This small swivel lets a solder-wire guide slide up and down a rod, turn round it, and swing sideways before being locked. The datum is the rod's axis.

- Rod: 5 mm diameter, ground stainless, vertical, crossing the part.
- Swivel link: 8 mm thick, near face 6.5 mm behind the rod's axis. It has a split 6 mm bore, square to the rod, which a screw in the link pinches.
- The part must turn in the link when loosened and must not stand out behind it.
- The rod is locked from the front with a hex key, by an M3 x 12 screw.
- Load: only the push of the 0.8 mm solder wire and the setter's hand.
- Flux fumes and splashes. 800 a year.

Two axes at right angles suggest a turned pin with a cross hole. The head is 9 mm in diameter, which leaves 2 mm of wall on each side of the rod. The cross hole is reamed to 5.03 mm, so the rod slides without rattling, and one end is countersunk to lead it in.

An M3 thread runs down the axis from the front face into the cross hole. The screw presses straight on the rod and locks height and rotation together. The front face stands 9.5 mm from the rod's axis, giving about 7 mm of metal for the thread.

At the back, a shoulder 6.5 mm from the rod meets the link. Behind it a 5.96 mm spigot, 8 mm long, fills the bore and ends flush.

Type 303 stainless is easily turned and drilled, and once passivated it stands up to flux.

CAD program (build123d, mm):

```python
"""Rod post. Origin on the rod's axis, in the middle of the cross hole; z points to the front, and y up along the rod."""

import math
from build123d import *

BREAK = 0.3  # edge break
FIT = 0.04  # play of a sliding or located fit
PITCH = {2: 0.4, 2.5: 0.45, 3: 0.5, 4: 0.7}
MOUTH = 1.25  # countersink of a tapped hole, in diameters
RUN_ON = 3  # pitches that a blind hole is drilled past its thread
DRILL_POINT = 118
LEAD_IN = 0.5
ROD_D = 5
POST_D = 9
POST_FRONT = 9.5
POST_BACK = 6.5
SPIGOT_D = 6
LINK_T = 8
OVER = 0.03  # play of the reamed hole on the ground rod
TOP = (Align.CENTER, Align.CENTER, Align.MAX)


def facing(way, *points):
    return Locations(*[Plane(origin=p, z_dir=way) for p in points])


def point_of(d):
    return d / 2 / math.tan(math.radians(DRILL_POINT / 2))


def bore(d, depth):
    Cylinder(d / 2, depth, align=TOP, mode=Mode.SUBTRACT)


def countersink(d):
    Cone(0, d / 2, d / 2, align=TOP, mode=Mode.SUBTRACT)


def drilled(d, depth):
    bore(d, depth)
    with Locations((0, 0, -depth)):
        Cone(0, d / 2, point_of(d), align=TOP, mode=Mode.SUBTRACT)


def tapped(m, depth, blind=False):
    bore(m, depth)
    countersink(MOUTH * m)
    if blind:
        drilled(m - PITCH[m], depth + RUN_ON * PITCH[m])


def turned(profile, mode=Mode.ADD):
    """Revolves (radius, height) corners about z."""
    with BuildSketch(Plane.XZ, mode=Mode.PRIVATE) as half:
        Polygon(*profile, align=None)
    revolve(half.sketch, Axis.Z, mode=mode)


hole = ROD_D

r, spigot, end = POST_D / 2, (SPIGOT_D - FIT) / 2, -POST_BACK - LINK_T
with BuildPart() as part:
    turned([(0, end), (spigot - BREAK, end), (spigot, end + BREAK), (spigot, -POST_BACK), (r, -POST_BACK),
            (r, POST_FRONT - BREAK), (r - BREAK, POST_FRONT), (0, POST_FRONT)])
    with facing((0, 1, 0), (0, r, 0)):
        bore(hole + OVER, POST_D)
        countersink(hole + 2 * LEAD_IN)
    with Locations((0, 0, POST_FRONT)):
        tapped(3, POST_FRONT)

result = part.part
```
